- 18 a year. The first link in the chain from a claw's crank to one finger.
- Datum: crank pin axis. The second pin is parallel to it, 15 mm away.
- Crank pin: a steel journal, 4.96 mm across, between two shoulders 4.6 mm apart.
- Second pin: steel, 2.96 mm across, in a nylon knuckle. The link enters a slot there, 4.3 mm wide, which ends 3.7 mm behind the pin.
- Load: a push along the link of 120 N, and 360 N if the drive stalls. The part turns about 80 degrees on the crank pin and 16 degrees on the second.
- Play at either pin shows at the fingertips, so it must stay small.
- Grease on the pins, dust around them.

Small play asks for accurate holes, and the rest of the link is just a bar between them. I cut the blank by laser from 4 mm 6061-T6, then drill and ream both eyes in one jig, so all nine in a robot have the same 15 mm centres. The bores are 5 and 3 mm, which leaves 0.04 mm on each pin for grease.

Four millimetres leaves 0.3 mm a side between the crank's shoulders and 0.15 mm in the knuckle's slot. The small eye has a radius of 3.2 mm, so it turns 0.5 mm clear of the slot's end. It is the most loaded place: 360 N on 3 x 4 mm is 30 MPa. The large eye has a radius of 4.5 mm, and straight sides join the two. Anodising stays off the bores.

The model, in FreeCAD:

```python
"""Link 1."""

import math
import FreeCAD as App
import Part
from FreeCAD import Vector

FINE_LEAD_IN = 0.3
JOURNAL_D = 5
LINK1_L = 15
LINK1_T = 4
LINK1_BIG_R = 4.5
EYE_R = 3.2
PIN_D = 3


def polar(radius, angle):
    return radius * math.cos(math.radians(angle)), radius * math.sin(math.radians(angle))


def bore(part, at, along, d, depth):
    return part.cut(Part.makeCylinder(d / 2, depth, at, along))


def countersink(part, at, along, d, head):
    return part.cut(Part.makeCone(head / 2, d / 2, (head - d) / 2, at, along))


def seat(part, at, along, d, depth, lead_in):
    """A bore with a lead-in."""
    part = bore(part, at, along, d, depth)
    return countersink(part, at, along, d, d + 2 * lead_in)


def lever(length, r0, r1):
    """The outline round two circles on the x axis."""
    angle = math.degrees(math.acos((r0 - r1) / length))
    (x0, y0), (x1, y1) = polar(r0, angle), polar(r1, angle)
    big_top, big_bottom = Vector(x0, y0, 0), Vector(x0, -y0, 0)
    eye_top, eye_bottom = Vector(length + x1, y1, 0), Vector(length + x1, -y1, 0)
    outline = Part.Wire([
        Part.Arc(big_top, Vector(-r0, 0, 0), big_bottom).toShape(),
        Part.LineSegment(big_bottom, eye_bottom).toShape(),
        Part.Arc(eye_bottom, Vector(length + r1, 0, 0), eye_top).toShape(),
        Part.LineSegment(eye_top, big_top).toShape(),
    ])
    return Part.Face(outline)


length = LINK1_L
thickness = LINK1_T
big_r = LINK1_BIG_R
big_bore = JOURNAL_D

link = lever(length, big_r, EYE_R).extrude(Vector(0, 0, thickness))
for x, d in ((0, big_bore), (length, PIN_D)):
    link = seat(link, Vector(x, 0, thickness), Vector(0, 0, -1), d, thickness, FINE_LEAD_IN)

result = link
Part.show(result)
```
